A mobile antenna stands in the middle of the robot's large, flat lid, where the sheet is least supported. Please design a local reinforcement that goes on top of the lid, under the antenna.

- The lid is 3 mm aluminium, painted, and out in sun and rain.
- The antenna is a puck of 70 mm diameter with an M20 stud 16 mm long. Its nut, under the lid, is 10 mm high and must be fully engaged.
- Around the antenna the sheet should be at least twice as stiff in bending as the bare lid.
- Nothing else stands on the lid within 300 mm of the stud.
- The lid's underside must stay free, and no further holes may go through it.

Stud length settles the thickness. Of its 16 mm, the nut takes 10 and the lid 3, so at most 3 mm is left. I use 1.5 mm, which leaves about 1.4 mm of thread beyond the nut.

Bonded over its whole face with a rigid adhesive, such as a two-part epoxy, it works as one sheet with the lid. Stiffness grows with the cube of thickness: (4.56 / 3.04)³ = 3.4 times, against the two that are asked. Soft adhesive tape won't do: it lets the sheets slip, and two loose sheets reach only 1 + (1.52 / 3.04)³ = 1.1 times. Bonding also needs no extra holes.

It is 5052 aluminium like the lid, so the two expand together in the sun and don't corrode each other. The outline is a laser-cut rectangle of 220 x 300 mm, well beyond the 70 mm puck, with 10 mm corner radii that leave no sharp corner to lift or catch. One 20.5 mm hole passes the stud. It is powder coated.

The part in build123d (millimetres):

```python
"""Lid cover. A thin doubler under the mobile antenna.

y runs forward from the robot's drive axle, and z up from the lid's top face.
"""

from build123d import *

T15 = 1.52
CLEAR = {3: 3.4, 4: 4.5, 5: 5.5, 6: 6.6, 8: 9, 10: 11, 12: 13.5, 16: 17.5, 20: 20.5, 22: 22.5}  # ISO 273 and panel holes
MOBILE_Y = -516
COVER_HALF, COVER_REAR = 110, -715
COVER_FRONT = -415


def outline(*corners):
    """A sketch through corners (x, y) or (x, y, radius)."""
    with BuildSketch() as sketch:
        Polygon(*[c[:2] for c in corners], align=None)
        for x, y, radius in (c for c in corners if len(c) > 2):
            fillet(sketch.vertices().sort_by_distance((x, y, 0))[0], radius)
    return sketch.sketch


def panel(x0, x1, y0, y1, radius=None):
    return outline(*[(x, y, radius) if radius else (x, y) for x, y in ((x0, y0), (x1, y0), (x1, y1), (x0, y1))])


def discs(d, points=((0, 0),)):
    with BuildSketch() as sketch:
        with Locations(*points):
            Circle(d / 2)
    return sketch.sketch


def pad(sketch, start, end, plane=Plane.XY, mode=Mode.ADD):
    """Extrudes the sketch on plane, from start to end along its normal."""
    extrude(plane.offset(start) * sketch, end - start, dir=plane.z_dir, mode=mode)


def cut(sketch, start, end, plane=Plane.XY):
    pad(sketch, start, end, plane, Mode.SUBTRACT)


with BuildPart() as part:
    pad(panel(-COVER_HALF, COVER_HALF, COVER_REAR, COVER_FRONT, 10), 0, T15)
    cut(discs(CLEAR[20], [(0, MOBILE_Y)]), 0, T15)

result = part.part
```
